- Fixes a lead screw endways against its ball bearings in a small CNC mill.
- Shaft: trapezoidal screw, 7.95 over the crests, turning at up to 600 rpm.
- Datum: outer face of the 608 bearing. Its inner ring is 12.5 across; only that ring may be touched.
- A fixed pad surrounds the shaft from 0 to 3 mm, with a 19.5 mm hole.
- One of the collars also carries a card dial, 0.5 mm thick, which must turn clear of the pad.
- On one screw a shaft coupling starts at 13 mm; on two others a belt pulley rests on the collar at 11.5 mm.
- Thrust: up to 450 N either way when an axis runs against its stop.
- It must come off for service, and nothing may stick out to catch a sleeve.
- Dry workshop with metal chips. Seven a year.

Seven small round parts with a cross hole are quick lathe work, and free-cutting steel turns and taps cleanly. They are blackened against rust.

A 12 mm nose bears on the inner ring and stays 0.25 mm inside its edge all round. The nose is 4 mm long, so the 22 mm body turns 1 mm above the pad. A card dial on the nose, against the body, still clears the pad by 0.5 mm.

The body is 7.5 mm thick and ends at 11.5 mm, where the pulleys rest, 1.5 mm short of the coupling. Its wall is 7 mm, so an M4 x 6 set screw sits wholly below the surface.

The bore is 8 mm, with a 0.4 mm lead-in at the nose to start it over the thread. One set screw on thread crests has to hold 450 N by grip alone, so that is to be tested.

The model, in CadQuery:

```python
"""Screw collar."""

import cadquery as cq

SCREW_BEARING = (8, 12.5, 22, 7)  # 608: bore, inner ring, outside, width
COLLAR_D = 22
COLLAR_T = 7.5
NOSE_D = 12
COLLAR_NOSE = 4
LEAD_IN = 0.4


def half_section(points):
    """The sketch of a turned piece, from (radius, z) points."""
    return cq.Workplane("XZ").polyline(points).close()


def collar_holes(nose):
    """The set screw's hole, from the axis out through the +x side."""
    return cq.Workplane("YZ", origin=(0, 0, nose + COLLAR_T / 2)).circle(4 / 2).extrude(COLLAR_D)


nose = COLLAR_NOSE
bore = SCREW_BEARING[0]

top = nose + COLLAR_T
result = (
    half_section([
        (bore / 2 + LEAD_IN, 0),
        (NOSE_D / 2, 0),
        (NOSE_D / 2, nose),
        (COLLAR_D / 2 - LEAD_IN, nose),
        (COLLAR_D / 2, nose + LEAD_IN),
        (COLLAR_D / 2, top),
        (bore / 2, top),
        (bore / 2, LEAD_IN),
    ])
    .revolve(360, (0, 0, 0), (0, 1, 0))
    .cut(collar_holes(nose))
)
```
